This upright wall parts a reach truck's motor bay from its battery and holds the reach cylinder. Datum: floor at the centreline, (y left, z up), mm. 300 a year.

- Side panels' inner faces: y ±610. Deck underside: z 1,160, four M8 screws from above at y -420, -150, 150, 480. Lowest point: z 60.
- Cylinder at (-290, 175): barrel 62, unions 20 wide reaching 50 above its axis, inserted from the front. Four M12 at ±42. It pushes 28.5 kN rearward on the wall and pulls 18.2 kN forward.
- M8 buffers (±385, 175). Brake pipes, 5 mm (±573, 175).
- Hose trim for a 404 x 46 opening, corners R20, centre (0, 290).
- M6 units: (-80, 775) and (-340, 775), holes ±100/±95; (-40, 585), (-545, 760), (280, 640), holes ±62 upright; (-190, 600), ±42 level.
- M8 valve (-440, 565), ±118 level.
- Switches: M12 x 1 (-120, 150), M18 x 1 (90, 700).

Much of the motor bay's equipment hangs on this wall, so one flat plate with all its holes on one datum is the simplest answer. I laser-cut it from S355, which welds well, then drill and tap it. It measures 1,220 x 1,090 mm and meets both side panels, with its lower edge at z 70.

The thickness is 15 mm. The cylinder's pull is 18.2 / 4 = 4.6 kN on each M12 screw, and 15 mm gives those threads 1.25 diameters. Its larger push goes straight from flange to plate. The same thickness leaves 3.5 mm on each side of the M8 threads in the top edge, so the deck needs no separate ledge here.

A plain round hole would stop the cylinder at its unions. The 66 mm hole therefore has a slot 28 mm wide that reaches 55 mm above the axis. The brake pipes get 24 mm holes, with ample room for 5 mm pipe.

The model, in build123d:

```python
"""Bulkhead, lying flat: x and y here are the brief's y and z, and z runs forward from the wall's rear face."""

import math
from build123d import *

PITCH = {3: 0.5, 4: 0.7, 5: 0.8, 6: 1, 8: 1.25, 10: 1.5, 12: 1.75, 14: 2, 16: 2, 20: 2.5}
X = Vector(1, 0, 0)
Y = Vector(0, 1, 0)


def grid(us, vs):
    return [(u, v) for u in us for v in vs]


def both(y):
    return (-y, y)


def moved(points, by):
    return [(u + by[0], v + by[1]) for u, v in points]


BODY_Y = 616
BODY_FRONT = 300
PANEL_T = 6
INSIDE_Y = BODY_Y - PANEL_T
BELLY = 70
DECK_Z = 1160
BULK_T = 15
RIB_Y = 205
BULK_X = BODY_FRONT - BULK_T
DECK_SCREWS = grid([BULK_X + BULK_T / 2], (-420, -150, 150, 480))
RAIL_W = 50
LEG_Y = 455
LEG_Z = 175
AXLE_PLATE_T = 20
AXLE_Y = LEG_Y + RAIL_W + AXLE_PLATE_T
LEG_PIPE = (AXLE_Y + 48, LEG_Z)
VALVE_AT, VALVE_HOLES = (-440, 565), grid(both(118), [0])
INVERTERS, INVERTER_HOLES = grid((-80, -340), [775]), grid(both(100), both(95))
STEER_CONTROL, HARNESS_AT, CONTROL_HOLES = (-40, 585), (-545, 760), grid([0], both(62))
BULK_SWITCHES, LOOP_Z = [(-120, 150), (90, 700)], 290
DEVICE_HOLES = grid(both(42), [0])
BRAKE_ACTUATOR_AT, STEER_FUSE_AT = (280, 640), (-190, 600)
CONTROL_SCREWS = [p for at in INVERTERS for p in moved(INVERTER_HOLES, at)] + moved(CONTROL_HOLES, STEER_CONTROL) + moved(CONTROL_HOLES, HARNESS_AT) + moved(DEVICE_HOLES, STEER_FUSE_AT)
ACTUATOR_SCREWS = moved(CONTROL_HOLES, BRAKE_ACTUATOR_AT)
REACH_RAM = (-290, LEG_Z)
REACH_FLANGE = grid(both(42), both(42))
BUFFERS = grid(both(385), [LEG_Z])


def trace(points, closed=False):
    """Lines through the corners (u, v), rounded where a corner is (u, v, radius)."""
    runs = []
    for k, point in enumerate(points):
        here = Vector(*point[:2])
        if len(point) < 3 or not point[2]:
            runs.append([here])
            continue
        a, b = ((Vector(*points[(k + step) % len(points)][:2]) - here).normalized() for step in (-1, 1))
        half = math.radians(a.get_angle(b)) / 2
        reach = point[2] / math.tan(half)
        runs.append([here + a * reach, here + (a + b).normalized() * (point[2] / math.sin(half) - point[2]), here + b * reach])
    edges = []
    for run, after in zip(runs, runs[1:] + runs[:closed]):
        if len(run) == 3:
            edges.append(Edge.make_three_point_arc(*run))
        if (after[0] - run[-1]).length > 1e-6:
            edges.append(Edge.make_line(run[-1], after[0]))
    return Wire(edges)


def outline(*points):
    area = sum(a[0] * b[1] - a[1] * b[0] for a, b in zip(points, points[1:] + points[:1]))
    return Face(trace(points if area > 0 else points[::-1], closed=True))


def span(u0, u1, v0, v1, r=0):
    return outline((u0, v0, r), (u1, v0, r), (u1, v1, r), (u0, v1, r))


def holes(points, d, plane=Plane.XY):
    with Locations(*(plane.location * Pos(*p) for p in points)):
        Hole(d / 2)


def posts(points, d, z0, z1, plane=Plane.XY, mode=Mode.ADD):
    with Locations(*(plane.location * Pos(*p, (z0 + z1) / 2) for p in points)):
        Cylinder(d / 2, abs(z1 - z0), mode=mode)


def pockets(points, d, z0, z1, plane=Plane.XY):
    posts(points, d, z0, z1, plane, Mode.SUBTRACT)


def blind_taps(points, d, depth, plane):
    """Threads that run against the plane's normal, drilled three pitches deeper."""
    pockets(points, d, -depth, 0, plane)
    pockets(points, math.floor((d - PITCH[d]) * 10 + 0.5) / 10, -depth - 3 * PITCH[d], -depth, plane)


def keyhole(at, d, width, reach, t):
    """A hole with a slot toward +v."""
    holes([at], d)
    cut(span(at[0] - width / 2, at[0] + width / 2, at[1], at[1] + reach, 8), 0, t)


def slab(face, z0, z1, plane=Plane.XY, mode=Mode.ADD):
    extrude(plane.offset(z0) * face, z1 - z0, dir=plane.z_dir, mode=mode)


def cut(face, z0, z1, plane=Plane.XY):
    slab(face, z0, z1, plane, Mode.SUBTRACT)


def face_at(point, normal, x_dir):
    return Plane(point, x_dir=x_dir, z_dir=normal)


def shape(part):
    return part.part.solid()


def hose_way(wider=0):
    return span(*both(RIB_Y - 3 + wider), *(LOOP_Z + v for v in both(23 + wider)), 20 + wider)


with BuildPart() as part:
    slab(span(-INSIDE_Y, INSIDE_Y, BELLY, DECK_Z), 0, BULK_T)
    cut(hose_way(), 0, BULK_T)
    keyhole(REACH_RAM, 66, 28, 55, BULK_T)
    holes(grid(both(LEG_PIPE[0]), [LEG_Z]), 24)  # brake pipes
    holes(moved(REACH_FLANGE, REACH_RAM) + BULK_SWITCHES[:1], 12)
    holes(BULK_SWITCHES[1:], 18)
    holes(BUFFERS + moved(VALVE_HOLES, VALVE_AT), 8)
    holes(CONTROL_SCREWS + ACTUATOR_SCREWS, 6)
    blind_taps([(y, -BULK_T / 2) for x, y in DECK_SCREWS], 8, 18, face_at((0, DECK_Z, 0), Y, X))

result = shape(part)
```
